- Closes the back of a desktop voice assistant that leans back 5° on level feet. 20,000 a year, indoors.
- Datum (mm): x from middle, y back from face, z up from seam's foot.
- Front shell: seam y 21, 85×107, R17; its 2 mm lip sits 1.4 inside.
- Chassis screw posts: (±26, 55.5, 94.5); two more below, (±24.5, 47.2).
- Turning caps: axis y 35, z 72.5; heads Ø23.5, x 41.6–45; rims Ø21 end at x 35 and must stay captive. 100 N inward mustn't reach the switches.
- Ear stems Ø4.4, flatted: (±24, 30); pull 70 N; screwed from below.
- Microphones: (±13, 37), (±6.5, 37±9.5).
- USB-C mouth: (0, 53.75, 9.3); plug 12.35×6.5.
- Dock pins Ø3: (±3, 43.8); magnets Ø8×2: (±10.5, 40).
- Feet Ø13: x ±23.5, y 24 and 47.5.
- Cell: back y 48.1, centre z 34.5, swells 1.5.
- Reset button: x 17.5, z 78.
- Warm electronics need air.

Nearly every opening of the product falls in this piece, so it is injection moulded in PC-ABS, 2.2 mm thick, parted at the seam, with four slides for the holes in sides, roof and floor. The underside rises 5° towards the back and so lies level.

Each cap sits in a recess whose floor is at x 41.35. After 0.25 mm the head lands there, on a ring from Ø21.8 to Ø23.5: 100 N / 60 mm² = 1.7 MPa. A boss behind each cap takes a lock screw from the back, which stands outside the rim.

Ø4 holes under the front feet let a driver reach the ears' screws. The lower closing screws hide under the rear feet. The upper posts enter tapered sockets, which centre the shell.

A 28 mm square ring of ribs stops 1.5 mm behind the cell. The USB well is 13 × 7.3 mm, for the plug's body. Vents 1.6 mm wide, low and high in the back, let warm air rise out.

The model, in CadQuery:

```python
"""Rear shell."""

import math
import cadquery as cq

WIDTH, HEIGHT, DEPTH = 85, 107, 63
LEAN = 5
CORNER_R = 17
REAR_R = 15
SEAM = 21
WALL = 2.2
THIN = 1.6
DRAFT, FINE_DRAFT = 1, 0.6
LIP, REBATE, PLAY = 2, 1.3, 0.1  # lip's length, wall left outside it, its play
REAR_GATE = (8, 1.4)  # width and depth of the rear shell's gate, under its rim
BOSS_D, PILOT_D, CLEAR_D = 4.4, 1.6, 2.2  # for 2 mm thread-forming screws
TAPE_T = 0.5
SLOT_PITCH = 4.7
EAR_X = 25.5
EAR_Y = 30
EAR_Z = 111
EAR_OFFSET = 1.5
EAR_FLAT = 1.8
FOOT_D = 13
FOOT_H = 2
FOOT_X = 23.5
FOOT_YS = (24, 47.5)
FOOT_RECESS, ACCESS_D = 0.2, 4
CLOSE_X = 24.5
CLOSE_Y = 47.2
CLOSE_SUNK = 0.4
CLOSE_HEAD = 3.8
TOP_X = 26
TOP_Z = 94.5
TOP_Y = 55.5
TOP_BOSS_D = 7.4
VENT_W, VENTS = 1.6, [(83, 12, range(-3, 4)), (14, 7, (-4.5, -3.5, -2.5, 2.5, 3.5, 4.5))]  # each row: centre, height, places at the slots' pitch
RESET = (17.5, 5)
RESET_TUBE = 3.6
RESET_BORE = 1.5
RESET_Y = 54.2
USB = (8.94, 3.26, 1.3)
USB_OUT = 1.25
USB_WELL, USB_SUNK, WELL_WALL = (13, 7.3, 2), 0.2, 1.2  # takes a Type-C plug's 12.35 x 6.5 overmould
KNOB_Y, KNOB_Z = 35, 72.5
CAP_D = 23.5
CAP_U = 45
CAP_GAP = 0.4
CAP_HEAD, CAP_FLOAT = 3.4, 0.25  # so far in, the head lands on a ledge of the shell; so far out, the rim on its lock screw
SLEEVE_D = 17.6
RIM_D = 21
RIM_U = 35
LOCK_LONG, LOCK_BOSS_D, LOCK_SEAT_D = 10, 4.6, 6.8
LOWER_WEB = 36
SHELF_Z = 11.4
LEG_BORE = 4.5
LEG_PILOT = 1
POST_D = 5.2
RIB_T = 1.3
BOARD_T = 1
MAIN_AT = (0, 51, 73)
MIC_BOARD = (35, 29, 11)
MIC_Y = 37
MIC_PITCH = (13, 9.5)
MIC_PORT = 1.5
MIC_RAMP = 1.5
POWER_BOARD = (41, 17.4, 1)
POWER_AT = (0, 43.8, 6.7)
CONTACT_X = 3
CONTACT_WINDOW = 4
MAGNET_D, MAGNET_T, MAGNET_X, MAGNET_Y, MAGNET_PAD = 8, 2, 10.5, 40, 1.5
CELL_W = 42
CELL_T = 10
CELL_GUARD, CELL_SWELL = (28, 28, 3), 1.5  # a ring of ribs behind the cell, and the room that it leaves
FRONT, BACK, UP, DOWN = cq.Vector(0, -1, 0), cq.Vector(0, 1, 0), cq.Vector(0, 0, 1), cq.Vector(0, 0, -1)
SIDES = (-1, 1)


def slope(angle):
    return math.tan(math.radians(angle))


def grown(outline, by):
    """A rounded rectangle's width, height and radius, offset outward. With no radius, it stays sharp."""
    w, h, r = outline
    return w + 2 * by, h + 2 * by, r and max(r + by, 0.5)


def facing(y, z=0, x=0):
    """The plane at depth y that looks forward, with its origin at height z."""
    return cq.Plane((x, y, z), (1, 0, 0), (0, -1, 0))


def backing(y, z=0, x=0):
    """The plane at depth y that looks backward, with its origin at height z."""
    return cq.Plane((x, y, z), (1, 0, 0), (0, 1, 0))


def leaning(origin):
    """A plane parallel to the underside."""
    return cq.Plane(origin, (1, 0, 0), (0, -slope(LEAN), 1))


def underside(y):
    return (y - SEAM) * slope(LEAN)


def roof(y):
    return HEIGHT - (y - SEAM) * slope(DRAFT)


CELL_AT = (0, LOWER_WEB + THIN + TAPE_T + CELL_T, SHELF_Z + THIN + 0.5 + CELL_W / 2)
LEDGE_U = CAP_U - CAP_HEAD - CAP_FLOAT
LOCK_TIP, LOCK_BOSS_Y = KNOB_Y + SLEEVE_D / 2 + CAP_GAP, KNOB_Y + RIM_D / 2 + CAP_GAP + 2 * PLAY
LOCK_SEATS = [(s * (RIM_U + CAP_FLOAT + 1), LOCK_TIP + LOCK_LONG, KNOB_Z) for s in SIDES]
TOP_SEATS = [(s * TOP_X, TOP_Y + THIN, TOP_Z) for s in SIDES]
WELL_Y = POWER_AT[1] + POWER_BOARD[1] / 2 + USB_OUT + USB_SUNK
USB_Z = POWER_AT[2] + BOARD_T + USB[1] / 2
STEM_X = EAR_X - EAR_OFFSET
EAR_RISE = EAR_Z - roof(EAR_Y)
ACCESS_Y = EAR_Y - EAR_Z * slope(DRAFT)
MICS = [(s * x * MIC_PITCH[0], s * y * MIC_PITCH[1]) for s in (1, -1) for x, y in ((1, 0), (0.5, 1), (-0.5, 1))]
FEET = [(s * FOOT_X, y) for y in FOOT_YS for s in SIDES]


def rounded(outline):
    w, h, r = outline
    sketch = cq.Sketch().rect(w, h)
    return sketch.vertices().fillet(r) if r else sketch


def drafted(plane, outline, deep, angle):
    """A block that rises from the plane and widens by the angle."""
    far = rounded(grown(outline, deep * slope(angle))).moved(cq.Location(cq.Vector(0, 0, deep)))
    return cq.Workplane(plane).placeSketch(rounded(outline), far).loft(ruled=True)


def cones(starts, way, r1, r2, height):
    """Cones that run from their starts along way."""
    return cq.Compound.makeCompound([cq.Solid.makeCone(r1, r2, height, cq.Vector(*start), way) for start in starts])


def bosses(tips, height, d):
    """Drafted round bosses that point forward."""
    return cones(tips, BACK, d / 2, d / 2 + height * slope(FINE_DRAFT), height)


def holes(mouths, way, d, deep):
    """Round holes whose mouths open along way."""
    return cq.Compound.makeCompound([cq.Solid.makeCylinder(d / 2, deep, cq.Vector(*mouth), way * -1) for mouth in mouths])


def rear_skin(inset=0.0):
    """The rear half's outer body, or the room so far inside it. Its underside rises by the lean, and so lies level."""
    back = DEPTH - inset
    near = WIDTH / 2 - inset
    far = near - (back - SEAM) * slope(DRAFT)
    plan = (
        cq.Workplane("XY")
        .polyline([(-near, SEAM), (near, SEAM), (far, back), (-far, back)])
        .close()
        .extrude(2 * HEIGHT, both=True)
    )
    return (
        cq.Workplane("YZ")
        .polyline([(SEAM, inset), (back, underside(back) + inset), (back, roof(back) - inset), (SEAM, HEIGHT - inset)])
        .close()
        .extrude(WIDTH, both=True)
        .intersect(plan)
        .edges("not #Y")
        .fillet(CORNER_R - inset)
        .faces(">Y")
        .edges()
        .fillet(REAR_R - inset)
    )


def lip_outline():
    """Outline of the rebate, which leaves the full wall over the front feet and beside the caps."""
    w, h, r = grown((WIDTH, HEIGHT - PLAY, CORNER_R), -REBATE)
    return (
        cq.Sketch()
        .push([(0, PLAY / 2)])  # a little more wall under it, where the floor rises
        .rect(w, h)
        .reset()
        .vertices()
        .fillet(r)
        .reset()
        .push([(s * FOOT_X, -HEIGHT / 2) for s in SIDES])
        .rect(FOOT_D, 4 * WALL, mode="s")
        .reset()
        .push([(s * WIDTH / 2, KNOB_Z - HEIGHT / 2) for s in SIDES])
        .rect(4 * WALL, CAP_D / 2, mode="s")
        .reset()
    )


def ear_hole(side):
    """The roof's keyed hole for an ear's stem."""
    d, flat = BOSS_D + 2 * PLAY, EAR_FLAT + PLAY
    x, y = side * STEM_X, EAR_Y - (EAR_RISE + WALL / 2) * slope(DRAFT)
    key = cq.Workplane("XY", origin=(x - side * (flat + d / 2), y, HEIGHT)).box(d, 2 * d, 6 * WALL)
    return cq.Workplane("XY", origin=(x, y, HEIGHT - 2 * WALL)).circle(d / 2).extrude(2 * WALL).cut(key)


MIC_PORTS = [(x, MIC_Y + y, HEIGHT) for x, y in MICS]
FLOOR_HOLES = [(s * x, y, d) for x, y, d in ((STEM_X, ACCESS_Y, ACCESS_D), (CLOSE_X, CLOSE_Y, CLEAR_D), (CONTACT_X, POWER_AT[1], CONTACT_WINDOW)) for s in SIDES]
CLOSE_HEADS = [(s * CLOSE_X, CLOSE_Y, underside(CLOSE_Y) + CLOSE_SUNK) for s in SIDES]
RESET_TIP = (RESET[0], RESET_Y, MAIN_AT[2] + RESET[1])

# the room, less what stands in it
room = rear_skin(WALL)
pad_y = MAGNET_Y - 2
pad_h = WALL + MAGNET_PAD
for s in SIDES:  # pads that cradle the dock magnets
    room = room.cut(drafted(backing(pad_y, underside(pad_y) + pad_h / 2, s * MAGNET_X), (MAGNET_D + 2.4, pad_h, 0), DEPTH - pad_y, DRAFT))
    pocket_d = MAGNET_D + 2 * PLAY
    room = room.union(
        cq.Workplane(leaning((s * MAGNET_X, MAGNET_Y, underside(MAGNET_Y) + WALL)))
        .center(0, -2)
        .slot2D(4 + pocket_d, pocket_d, 90)
        .extrude(2 * MAGNET_T)
    )

guard_y = CELL_AT[1] + CELL_SWELL
guard = backing(guard_y, CELL_AT[2] - 2)  # keeps the cell in its place in a fall
room = room.cut(
    drafted(guard, CELL_GUARD, DEPTH - guard_y, FINE_DRAFT)
    .cut(drafted(guard, grown(CELL_GUARD, -RIB_T), DEPTH - guard_y, -FINE_DRAFT))
)
room = room.cut(bosses([(x, TOP_Y - LEG_PILOT, z) for x, _, z in TOP_SEATS], DEPTH - TOP_Y, TOP_BOSS_D))
for x, y, z in LOCK_SEATS:  # bosses of the caps' lock screws, each tied to the side wall
    room = room.cut(bosses([(x, y - RIB_T, z)], DEPTH - y, LOCK_SEAT_D))
    room = room.cut(bosses([(x, LOCK_BOSS_Y, z)], y - LOCK_BOSS_Y, LOCK_BOSS_D))
    rib = backing(LOCK_BOSS_Y, z, x + math.copysign(LOCK_BOSS_D / 2, x))
    room = room.cut(drafted(rib, (LOCK_BOSS_D, RIB_T, 0), y - LOCK_BOSS_Y, FINE_DRAFT))
room = room.cut(bosses([RESET_TIP], DEPTH - RESET_Y, RESET_TUBE))
room = room.cut(drafted(backing(WELL_Y - WELL_WALL, USB_Z), grown(USB_WELL, WELL_WALL), DEPTH - WELL_Y, DRAFT))

# a flat land, to which the gate is trimmed
gate = cq.Workplane("XY", origin=(0, SEAM, 0)).box(*REAR_GATE, REBATE, centered=(True, False, False))
shell = rear_skin().union(gate).cut(room)

shell = shell.cut(bosses(TOP_SEATS, LOCK_LONG, LEG_BORE - PLAY))  # counterbores
shell = shell.cut(bosses(LOCK_SEATS, LOCK_LONG, LEG_BORE - PLAY))
shell = shell.cut(holes(TOP_SEATS, BACK, CLEAR_D, THIN))
# sockets that centre the shell on the chassis
shell = shell.cut(cones([(x, TOP_Y, z) for x, _, z in TOP_SEATS], FRONT, POST_D / 2 + PLAY / 2, POST_D / 2 + 2 * PLAY, LEG_PILOT))

# cored holes for thread-forming screws, drafted, with a lead-in
pilot_deep = LOCK_SEATS[0][1] - LOCK_BOSS_Y
taper = pilot_deep / 2 * slope(FINE_DRAFT)
shell = shell.cut(cones(LOCK_SEATS, FRONT, PILOT_D / 2 + taper, PILOT_D / 2 - taper, pilot_deep))
shell = shell.cut(cones(LOCK_SEATS, FRONT, CLEAR_D / 2, PILOT_D / 2, 0.3))

shell = shell.cut(holes([RESET_TIP], FRONT, RESET_BORE, DEPTH - RESET_Y))
shell = shell.cut(drafted(backing(WELL_Y, USB_Z), USB_WELL, DEPTH - WELL_Y, DRAFT))
shell = shell.cut(drafted(facing(WELL_Y, USB_Z), grown(USB, 2 * PLAY), WELL_WALL, 15))

for z, high, places in VENTS:  # vents: air enters under the cell and leaves behind the warm electronics
    shell = shell.cut(
        cq.Workplane(facing(DEPTH))
        .pushPoints([(k * SLOT_PITCH, z) for k in places])
        .slot2D(high, VENT_W, 90)
        .extrude(3 * WALL)
    )

# rebate for the lip
shell = shell.cut(cq.Workplane(facing(SEAM + LIP, HEIGHT / 2)).placeSketch(lip_outline()).extrude(LIP))

# ramp that leads the microphones' gasket under the roof
foot = SEAM + LIP + MIC_RAMP
shell = shell.cut(
    cq.Workplane("YZ")
    .polyline([(SEAM + LIP, HEIGHT - REBATE), (SEAM + LIP, HEIGHT - 2 * WALL), (foot, HEIGHT - 2 * WALL), (foot, roof(foot) - WALL - 0.05)])
    .close()
    .extrude(MIC_BOARD[0] / 2, both=True)
)

for s in SIDES:
    ledge = (s * LEDGE_U, KNOB_Y, KNOB_Z)  # the ledge takes a knock on the cap
    outward = cq.Vector(s, 0, 0)
    shell = shell.cut(holes([ledge], outward * -1, CAP_D + 2 * CAP_GAP, CAP_HEAD))
    shell = shell.cut(holes([ledge], outward, RIM_D + 2 * CAP_GAP, WALL))
    shell = shell.cut(ear_hole(s))

shell = shell.cut(holes(MIC_PORTS, UP, MIC_PORT, 2 * WALL))
for x, y, d in FLOOR_HOLES:  # for the ears' driver, the closing screws and the dock's pins
    shell = shell.cut(holes([(x, y, 0)], DOWN, d, underside(y) + WALL + 1))

# countersinks
shell = shell.cut(cones(CLOSE_HEADS, UP, CLOSE_HEAD / 2 + 0.05, CLEAR_D / 2, (CLOSE_HEAD - CLEAR_D) / 2 + 0.05))
shell = shell.cut(holes(CLOSE_HEADS, UP, CLOSE_HEAD + 0.1, 1))

# seats of the feet
shell = shell.cut(
    cq.Workplane(leaning((0, SEAM, 0)))
    .workplane(offset=-FOOT_H)
    .pushPoints([(x, y - SEAM) for x, y in FEET])
    .circle(FOOT_D / 2 + PLAY)
    .extrude(FOOT_H + FOOT_RECESS)
)

result = shell
```
